Runs along a crossbar and carries a measuring head. Coordinates (y, z): y toward the object, z up; x = 0 at mid-length.

- Rods: 20 mm at (3, 28) and (3, −32), 25 mm at (94, 28). Ball bushings 32 x 42 and 40 x 59 mm, two per rod, each 3 mm proud.
- Ball screw at (47, 28): nut body 28 mm, flange 48 x 40 mm, four M5 on a 26.8 mm square. Thrust 425 N, peak 1,250 N.
- Slide on top at z 53: M5 at x ±22, y −20 and 67.
- Buffers, 10 mm, at (−6, −10), faces 920 mm apart; travel 800 mm.
- Position rod, 8 mm, at (10, −59), read by a 6 x 3 mm magnet at (18, −52).
- Head: 84 N, acting up to y 245, z 138. The crossbar also works laid flat, object below.
- 25 a year, indoors.

The head's weight acts beyond the rear rod. At y 245 it gives 84 x 151 = 12.7 N m about that rod; over the 91 mm to the front rods that is 139 N of lift there and 223 N down on the rear rod. Laid flat, the lower rod takes 84 x 110 / 60 = 154 N. So all three rods need bushings in one stiff body.

It is milled from 6061-T6, 114 mm long. That holds two 59 mm rear bushings end to end with 2 mm between, and leaves 3 mm to each buffer past the travel. The section is an L, because nothing lies below the rear rod. Walls round the bores are at least 4 mm, save the 2.35 mm that the nut's screw pattern leaves between its bore and the M5 threads, and the underside at z −52 clears the position rod by 3 mm.

Each bore runs straight through and is made from one end, which keeps both its bushings in line. Bores are 0.02 mm over size: the bushings are bonded and align themselves on the rods before the compound sets. Solid metal between the front bores meets the buffers.

CAD program (CadQuery, mm):

```python
"""X carriage."""

import math

import cadquery as cq

PITCH = {2: 0.4, 3: 0.5, 4: 0.7, 5: 0.8, 6: 1, 8: 1.25, 10: 1.5, 12: 1.75}
LEAD_IN = 0.5
ROD_D = 20
CARRIAGE_L = 114
REAR_ROD_D = 25
BUSHES = {20: (32, 42), 25: (40, 59)}
SLIP = 0.02
NUT_D = 28
NUT_SQUARE = 13.4
X_RODS, X_SCALE = [(3, 28), (3, -32)], (10, -59)  # y, z
X_SCREW = (47, 28)
REAR_ROD = (94, 28)
CROSSBAR_BACK = 118
X_TOP, STAGE_SCREWS_Y = 53, (-20, 67)
STAGE_SCREW_X = 22

half, (y, z) = CARRIAGE_L / 2, X_SCREW


def bore(points, d):
    """Cutters for bores along the whole carriage, at points (y, z)."""
    return cq.Workplane("YZ", origin=(-half, 0, 0)).pushPoints(points).circle(d / 2).extrude(CARRIAGE_L)


def tapped(workplane, points, m, depth):
    """Cutters for tapped holes with a run-out; a negative depth goes against the workplane's normal."""
    pitch = PITCH[m]
    run_out = math.copysign(3 * pitch, depth)
    thread = workplane.pushPoints(points).circle(m / 2).extrude(depth)
    core = workplane.pushPoints(points).circle((m - pitch) / 2).extrude(depth + run_out)
    return thread.union(core)


carriage = (
    cq.Workplane("YZ")
    .polyline([(-28, -52), (27, -52), (27, 3), (CROSSBAR_BACK, 3), (CROSSBAR_BACK, X_TOP), (-28, X_TOP)])
    .close()
    .extrude(half, both=True)
)
carriage = carriage.union(
    cq.Workplane("XY").box(84, 3, X_TOP + 52, centered=(True, False, False)).translate((0, -31, -52))
)

carriage = (
    carriage.cut(bore(X_RODS, BUSHES[ROD_D][0] + SLIP))
    .cut(bore([REAR_ROD], BUSHES[REAR_ROD_D][0] + SLIP))
    .cut(bore([X_SCREW], NUT_D + 0.2))
)
carriage = carriage.faces("<X").edges("%CIRCLE").chamfer(LEAD_IN)

nut_screws = [(y + u * NUT_SQUARE, z + v * NUT_SQUARE) for u in (-1, 1) for v in (-1, 1)]
stage_screws = [(x, v) for x in (-STAGE_SCREW_X, STAGE_SCREW_X) for v in STAGE_SCREWS_Y]
carriage = carriage.cut(tapped(cq.Workplane("YZ", origin=(-half, 0, 0)), nut_screws, 5, 11.5))
carriage = carriage.cut(tapped(cq.Workplane("XY", origin=(0, 0, X_TOP)), stage_screws, 5, -10))

# the position sensor's magnet
carriage = carriage.cut(cq.Workplane("XY", origin=(0, X_SCALE[0] + 8, -52)).circle(6.1 / 2).extrude(3))

result = carriage
```
